- Guides 89 vials upright in a rack and steers their feet into a second disc below.
- Datum: rack axis, underside of this disc.
- Vials: 16 across, 55 long. Rings (radius, number, first angle): 107, 32, 0°; 88, 25, -52°; 69, 20, -50°; 50, 12, -65°.
- The disc below has its top 17 under the datum. Its funnels catch a foot that strays 1.9 at most.
- Handle: boss 40 across through the middle; M3 threads at radius 27, at 60°, 180°, 300°.
- Posts: M2.5 threads at radius 100.5, eight from 5.625°.
- A driving pin at radius 35, 0°, must be visible from above.
- Housing width allows 255 across.
- Splashes of water and ethanol; 100 a year.

The guide holes decide whether a vial dropped in blindly finds its seat. A 16.3 mm hole, cylindrical over 2.7 mm, lets a vial lean about 5°. At the lower disc, some 18 mm further down, its foot then strays 1.6 mm, within the 1.9 the funnels catch. A 0.3 mm chamfer eases the start.

The disc is 3 mm polypropylene, which the samples do not attack. At 236 mm across it leaves a 2.85 mm rim outside the outer holes. The rings lie 19 mm apart, so at least 2.7 mm remains between the holes of neighbouring rings. Both figures hold away from the chamfers.

A 40.2 mm bore centres the disc on the handle. Vial holes, bore and rim are routed in one set-up, which keeps the pattern true to the axis. The screws are countersunk from above, so fingers and vials meet a flat face. A 7 mm hole shows the driving pin.

The part in build123d (millimetres):

```python
"""Upper disc."""

import math
from build123d import *

GUIDE_HOLE = 16.3
RINGS = [(107, 32, 0), (88, 25, -52), (69, 20, -50), (50, 12, -65)]  # radius, vials, angle of the first
DISC = 3
DISC_D = 236
DISC_BREAK = 0.5
SPACER_RING = (100.5, 8, 180 / 32)
GRIP_RING = (27, 3, 60)
RACK_BORE = 40.2
DRIVE_PIN_X = 35
SIGHT_HOLE = 7


def polar(radius, angle, centre=(0, 0)):
    return centre[0] + radius * math.cos(math.radians(angle)), centre[1] + radius * math.sin(math.radians(angle))


def ring(radius, count, first=0):
    return [polar(radius, first + 360 * k / count) for k in range(count)]


VIALS = [spot for row in RINGS for spot in ring(*row)]
CLEARANCE = {2.5: 2.9, 3: 3.4, 4: 4.5}
COUNTERSINK = {2.5: 4.7, 3: 6.72, 4: 8.96}
LEAD_IN = 0.3
DOWN = (Align.CENTER, Align.CENTER, Align.MAX)
CUT = Mode.SUBTRACT


def outline(points):
    with BuildSketch() as flat:
        Polygon(*[p[:2] for p in points], align=None)
        for x, y, *corner in points:
            if corner:
                vertex = flat.vertices().sort_by_distance((x, y, 0))[0]
                fillet(vertex, corner[0]) if corner[0] > 0 else chamfer(vertex, -corner[0])
    return flat.sketch


def half_section(points):
    return Plane.XZ * outline(points)


def on_top(spots, z):
    return Locations(*[(x, y, z) for x, y in spots])


def bore(d, depth, lead_in=0):
    Cylinder(d / 2, depth, align=DOWN, mode=CUT)
    if lead_in:
        Cone(d / 2, d / 2 + lead_in, lead_in, align=DOWN, mode=CUT)


def countersunk(d, depth):
    bore(CLEARANCE[d], depth, (COUNTERSINK[d] - CLEARANCE[d]) / 2)


def disc_section(d, hole, thickness):
    return half_section([(hole / 2, 0), (d / 2, 0, -DISC_BREAK), (d / 2, thickness, -DISC_BREAK), (hole / 2, thickness)])


with BuildPart() as disc:
    revolve(disc_section(DISC_D, RACK_BORE, DISC), Axis.Z)
    with on_top(VIALS, DISC):
        bore(GUIDE_HOLE, DISC, LEAD_IN)
    with on_top([(DRIVE_PIN_X, 0)], DISC):
        bore(SIGHT_HOLE, DISC)
    with on_top(ring(*SPACER_RING), DISC):
        countersunk(2.5, DISC)
    with on_top(ring(*GRIP_RING), DISC):
        countersunk(3, DISC)

result = disc.part
```
